The crank of a robotic fish turns a shaft's rotation into the beat of the tail, under water.
- The pin's offset acts on a 60 mm lever; the tail must swing about 15°, 20° or 25° each way, as the team chooses.
- The pin is a sleeve with a 16 mm flange that stands on the crank's aft face, held by an M8 screw.
- Shaft: 15 mm seat, 15 mm long, ending at a shoulder; 5 mm parallel key, 2 mm proud.
- Peak load: 1.3 kN across the pin, 13 mm behind the aft face, and 15 N m on the shaft, reversing. No play may develop.
- Room: 45 mm radius. Lengthways, the tail's fork ends 3.5 mm behind the aft face and the seal housing starts 17 mm ahead of it.
- It must come off with hand tools.
- Chlorinated water, two needed a year.

Three swings need three offsets: 60 mm times the sines gives 15.5, 20.5 and 25.4 mm, which I round to 16, 20 and 25. Rather than a slot, which could slip, I give each its own M8 hole in its own 16 mm lobe, as wide as the pin's flange.

The outline is laser-cut from 15 mm stainless 316, which stands the pool water and fills the shaft's seat. The full thickness also gives the M8 screw a long thread. Fillets of 7 mm between the lobes leave 6.7 mm of metal round the bore there.

A key alone would rattle loose under reversing load. So the hub is slit through a lug on the fourth side, and an M6 screw draws it shut. I estimate a grip of 30 N m, twice the peak, and the key then mainly sets the angle. The slit is cut last, so that the bore is reamed round. The farthest lobe reaches 33 mm, well inside the room.

The model, in CadQuery:

```python
"""Crank. It is pushed against the shaft's shoulder, and its slit hub is drawn shut."""

import math
import cadquery as cq

CLEAR = {2: 2.4, 3: 3.4, 4: 4.5, 5: 5.5, 6: 6.6}
LEAD = 0.5
CRANK_T = 15
CRANK_LOBE = 16
CRANK_FILLET = 7
THROWS, THROW_ANGLES = (20, 25, 16), (0, 180, 270)  # the pin stands in the first; 19.5, 24.6 and 15.5 degrees of swing
CLAMP, CLAMP_R, CLAMP_SCREW_Y, CLAMP_SLIT = (30, 21), 1.5, 14.5, 1.5  # its M6 screw grips the shaft with 30 N m and 4 kN
SHAFT_D = 15
SHAFT_END_D = 12
KEYS = {SHAFT_D: (5, 3, 2.3, 12), SHAFT_END_D: (4, 2.5, 1.8, 20)}


def crank_web():
    """A lobe for each throw, and the lug of the clamp."""
    web = cq.Workplane("XY").box(*CLAMP, CRANK_T, centered=(True, False, False))
    for throw, angle, (x, y) in zip(THROWS, THROW_ANGLES, THROW_HOLES):
        lobe = (
            cq.Workplane("XY")
            .pushPoints([(x / 2, y / 2)])
            .slot2D(throw + CRANK_LOBE, CRANK_LOBE, angle)
            .extrude(CRANK_T)
        )
        web = web.union(lobe)
    return (
        web.edges("|Z")
        .filter(lambda e: abs(abs(e.Center().x) - CRANK_LOBE / 2) + abs(e.Center().y + CRANK_LOBE / 2) < 0.01)
        .fillet(CRANK_FILLET)
        .edges("|Z")
        .filter(lambda e: abs(abs(e.Center().x) - CLAMP[0] / 2) < 0.01 and e.Center().y > 0)
        .fillet(CLAMP_R)
    )


THROW_HOLES = [(throw * math.cos(math.radians(angle)), throw * math.sin(math.radians(angle))) for throw, angle in zip(THROWS, THROW_ANGLES)]
CLAMP_SCREW = cq.Workplane("YZ", origin=(CLAMP[0] / 2, CLAMP_SCREW_Y, CRANK_T / 2))

key, _, hub, _ = KEYS[SHAFT_D]
keyway = cq.Workplane("XY").box(SHAFT_D / 2 + hub, key, CRANK_T, centered=(False, True, False)).translate((-SHAFT_D / 2 - hub, 0, 0))
slit = cq.Workplane("XY").box(CLAMP_SLIT, CLAMP[1], CRANK_T, centered=(True, False, False))

crank = (
    crank_web()
    .faces(">Z")
    .workplane(origin=(0, 0, 0))
    .pushPoints([(0, 0)])
    .cskHole(SHAFT_D, SHAFT_D + 2 * LEAD, 90)
    .pushPoints(THROW_HOLES)
    .hole(8)
    .cut(keyway)
    .cut(CLAMP_SCREW.circle(6 / 2).extrude(-CLAMP[0], combine=False))
    .cut(CLAMP_SCREW.circle(CLEAR[6] / 2).extrude(-CLAMP[0] / 2, combine=False))
    .cut(slit)
)

result = crank
```
